A folding propeller blade swings on this pin. Datum: underside of the propeller seat.

- The seat is 3.3 mm thick, with a reamed 5 mm hole.
- Above it are a wave washer (0.5 mm when fitted), the blade's eye (4 mm thick, bore 5.2 mm) and a 0.5 mm shim.
- A 1.9 mm cover plate closes the stack, with a 3.2 mm hole for an M3 × 8 button screw from above.
- The washer sets the folding friction, so tightening the screw must not squeeze the stack.
- Below the seat is a slot 6.6 mm wide and 3.5 mm deep.
- The blade pulls sideways with 515 N at full speed.
- Outdoors; 12,000 a year.

The pin is also the spacer. Its shank is 8.3 mm long, equal to seat, washer, eye and shim together, so the cover is screwed tight against its end and the stack keeps its 5 mm.

The shank is plain, 4.98 mm across, so the eye turns on a smooth surface and not on a thread: 515 / (5 × 4) = 26 MPa. If the cover gave no support, the pull would act 2.5 mm above the seat and bend the hollow shank with 1,288 N mm / 10.5 mm³ = 123 MPa, which 303 stainless carries. That grade also cuts freely and resists rust.

A 6.35 × 1 mm head stops the pin from pulling up through the seat, and fits the slot below. It is drilled 2.5 mm right through and tapped M3 for 7.2 mm, more than the screw's 6.1 mm.

The model, in CadQuery:

```python
"""Blade pin. Stands in the seat's reamed hole, and is screwed tight to the cover. The blade's 515 N bear on its plain shank with 26 MPa."""

import cadquery as cq

BELL_TOP = 31
FAN_H = 3.5
SEAT_Z = BELL_TOP + FAN_H
SEAT_T = 3.3
WASHER_T = 0.5
LUG_T = 4
HINGE_D, HINGE_HEAD, HINGE_HEAD_T, HINGE_THREAD = 5, 6.35, 1, 7.2  # the pin that a blade swings on
BLADE_Z = SEAT_Z + SEAT_T + WASHER_T + LUG_T / 2
COVER_Z = BLADE_Z + LUG_T / 2 + WASHER_T

HINGE_L = COVER_Z - SEAT_Z
HINGE_OUTSIDE = [(HINGE_D / 2 - 0.3, HINGE_L), (HINGE_D / 2 - 0.01, HINGE_L - 0.3), (HINGE_D / 2 - 0.01, 0), (HINGE_HEAD / 2, 0), (HINGE_HEAD / 2, -HINGE_HEAD_T)]

result = (
    cq.Workplane("XZ")
    .polyline([(0, HINGE_L), *HINGE_OUTSIDE, (0, -HINGE_HEAD_T)])
    .close()
    .revolve(360, (0, 0, 0), (0, 1, 0))
    .faces(">Z")
    .workplane(origin=(0, 0, HINGE_L))
    .cboreHole(2.5, 3, HINGE_THREAD)
)
```
